A spraying drone's centre frame is a ring of beams and corner castings round its battery. This beam closes the ring behind the battery and joins the two rear corners. Datum: the middle of the battery's rear face, x to the side, y rearward.

- Each corner reaches from x = 96 mm outward and from y = 15 to 53 mm; beyond x = 150 mm it widens. The bosses round its holes end above and below in flat seats, 79.8 mm apart; the walls between them stand 0.6 mm lower.
- Above and below, it has M5 threads at x = 108 and 138 mm and an 8 mm pin hole at x = 123 mm, all at y = 33 mm. The other side mirrors it.
- The battery's lock sits on top, held by M5 screws at x = ±27 mm, y = 33 mm.
- A tank wall begins at y = 60 mm.
- At full thrust the arms bend the beam upward at both ends with 470 N·m.
- Corrosive spray mist; 20,000 a year.

The beam has to take 470 N·m and slip over two finished castings, so I make it a channel that opens rearward and grips the corners between its flanges. It is 86 mm high and 43 mm deep with 3 mm walls, extruded in 6061-T6, sawn to 294 mm, drilled and painted.

The back stands 11 mm behind the battery and the flanges end at 54 mm, clear of the tank. Inside, the flanges are 80 mm apart, 0.2 mm more than the seats, and their tips are bevelled to lead the corners in.

At the pin holes the section modulus is about 11,400 mm³, so the stress is 41 MPa. Each flange passes 470/0.083 = 5.7 kN to its corner. If the 8 mm pin took all of it, it would bear on the 3 mm wall with 236 MPa, which this alloy stands. The M5 screws then only clamp.

Two 6.4 mm holes in the upper flange take clinch nuts for the battery's lock, as 3 mm is too thin for a good M5 thread.

The part in build123d (millimetres):

```python
"""Rear crossbeam. The origin lies on its back, at half its height and 11 mm behind the battery; y runs rearward, z up."""

from collections import namedtuple
from build123d import *

SEAM = 127  # where a round face closes
PITCH = {3: 0.5, 4: 0.7, 5: 0.8, 6: 1.0, 8: 1.25, 10: 1.5, 12: 1.75}  # ISO 261 coarse
CLEAR = {3: 3.4, 4: 4.5, 5: 5.5, 6: 6.6, 8: 9.0}  # ISO 273 medium
CLINCH_NUT = {4: (5.4, 7.9), 5: (6.4, 8.7)}  # hole, body
CORNER_H, BEAM_WALL, BEAM_FLANGE, BEAM_SCREW = 40, 3, 43, 22  # half the gap between the flanges; the screws' distance from the beam's back
BEAM_H = CORNER_H + BEAM_WALL
CROSSBEAM_L = 294
CROSS_SCREWS = (108, 138)
FRAME_PIN_D = 8
HOUSING_SCREW_X = 27
CUT = Mode.SUBTRACT
BOTH = (1, -1)
Drilling = namedtuple("Drilling", "at along d depth thread ream fine", defaults=(0, False, 0))  # with a thread depth, d is the thread's size; fine: its pitch, if not coarse


def outline(points, r=0):
    """A sketch through points, its corners rounded by r."""
    area = sum(a[0] * b[1] - a[1] * b[0] for a, b in zip(points, [*points[1:], points[0]]))
    with BuildSketch() as sketch:
        Polygon(*(points if area > 0 else points[::-1]), align=None)
        if r:
            fillet(sketch.vertices(), r)
    return sketch.face()


def turned(profile, at=Plane.XY):
    """The (radius, height) profile revolved."""
    return revolve(Plane.XZ * outline(profile), Axis.Z, mode=Mode.PRIVATE).solid().moved(at.location * Rot(0, 0, SEAM))


def drill(holes):
    """Drills, reams and taps the piece in hand."""
    cuts = []
    for h in holes:
        r = (h.d - (h.fine or PITCH[h.d])) / 2 if h.thread else h.d / 2
        top = [(r, h.thread), (h.d / 2, h.thread), (h.d / 2, -1)] if h.thread else [(r, -1)]
        cuts.append(turned([(0, -1), (0, h.depth), (r, h.depth - 0.6 * r), *top], Plane(h.at, z_dir=h.along)))
    add(cuts, mode=CUT)


BEAM_HALF = [(0, BEAM_H), (BEAM_FLANGE, BEAM_H), (BEAM_FLANGE, CORNER_H + 1), (BEAM_FLANGE - 3, CORNER_H), (BEAM_WALL, CORNER_H)]  # its tips lead the corners in
BEAM_SECTION = [*((y, -z) for y, z in BEAM_HALF), *BEAM_HALF[::-1]]


def flange_holes(distances, faces=BOTH, d=CLEAR[5]):
    return [Drilling((x * k, BEAM_SCREW, s * BEAM_H), (0, 0, -s), d, 7) for x in distances for k in BOTH for s in faces]


def joint_holes(distances):
    return [*flange_holes(distances), *flange_holes([sum(distances) / 2], d=FRAME_PIN_D)]


REAR_BEAM_HOLES = [*joint_holes(CROSS_SCREWS), *flange_holes([HOUSING_SCREW_X], [1], CLINCH_NUT[5][0])]
length = CROSSBEAM_L
holes = REAR_BEAM_HOLES

with BuildPart() as part:
    extrude(Plane.YZ * outline(BEAM_SECTION), length / 2, both=True)
    drill(holes)

result = part.part
```
